- Supports one end of the sloping feed lip over which rock slides into a jaw crusher.
- Datum: x forward from the front wall's outer face, z up from the top edge of the side wall.
- Feed lip: a 40 mm plate rising forward at 40 degrees. The front edge of its upper face is at x 88, z 220. Its end is flush with the side wall's inner face.
- Side wall: 50 mm thick, flat on top, and ends at x 305.
- Rock of up to 340 kg a lump lands on the lip and slides down it. Nothing may stand above the lip for rock to catch on.
- Outdoors. 80 a year, welded into the frame by the plate shop.

The lip's end hangs up to 220 mm above the side wall, so the support should stand on the wall and hold the lip along its slope. One flat plate does both. It is flame cut from 40 mm S355, which leaves 10 mm of the 50 mm wall free for a weld bead along its foot.

The upper edge follows the lip's upper face at 40 degrees and runs on down to the wall, so nothing projects into the path of the rock. The foot is 459 mm long, from x −174 to x 285. It reaches well forward of the lip's edge, so a lump that lands on the very front still presses inside the foot. It stops 20 mm short of the wall's end, which leaves room to weld round the corner.

The plate covers the lip's end face, and a bead along that joint ties the two together.

The part in build123d (millimetres):

```python
"""Lip side gusset, drawn lying flat: x is the brief's x, y is the brief's z, and the thickness runs along z."""

import math
from build123d import *

def sin(angle):
    return math.sin(math.radians(angle))


def cos(angle):
    return math.cos(math.radians(angle))


def tan(angle):
    return math.tan(math.radians(angle))


def swung(point, angle, origin=(0, 0)):
    """A point of a side view that is turned by angle and set at origin."""
    return (origin[0] + point[0] * cos(angle) - point[1] * sin(angle), origin[1] + point[0] * sin(angle) + point[1] * cos(angle))


TOP = 1480
PLATE_T = 40
FRONT_WALL_X = 1210
LIP_TOP = (1298, 1700)
LIP_SLOPE = 40
LIP_HEEL_X = 1495
LIP_NOSE = swung((0, -PLATE_T), LIP_SLOPE, LIP_TOP)


def section(points, plane=Plane.XZ):
    """A closed outline to revolve or extrude."""
    with BuildSketch(plane) as sketch:
        Polygon(*points, align=None)
    return sketch.sketch


def flat(points, thickness):
    """A plate cut to an outline."""
    with BuildPart() as plate:
        extrude(section(points, Plane.XY), thickness)
    return plate.part


corners = [(LIP_TOP[0] - (LIP_TOP[1] - TOP) / tan(LIP_SLOPE), TOP), (LIP_HEEL_X, TOP), LIP_NOSE, LIP_TOP]

result = flat([(x - FRONT_WALL_X, z - TOP) for x, z in corners], PLATE_T)
```
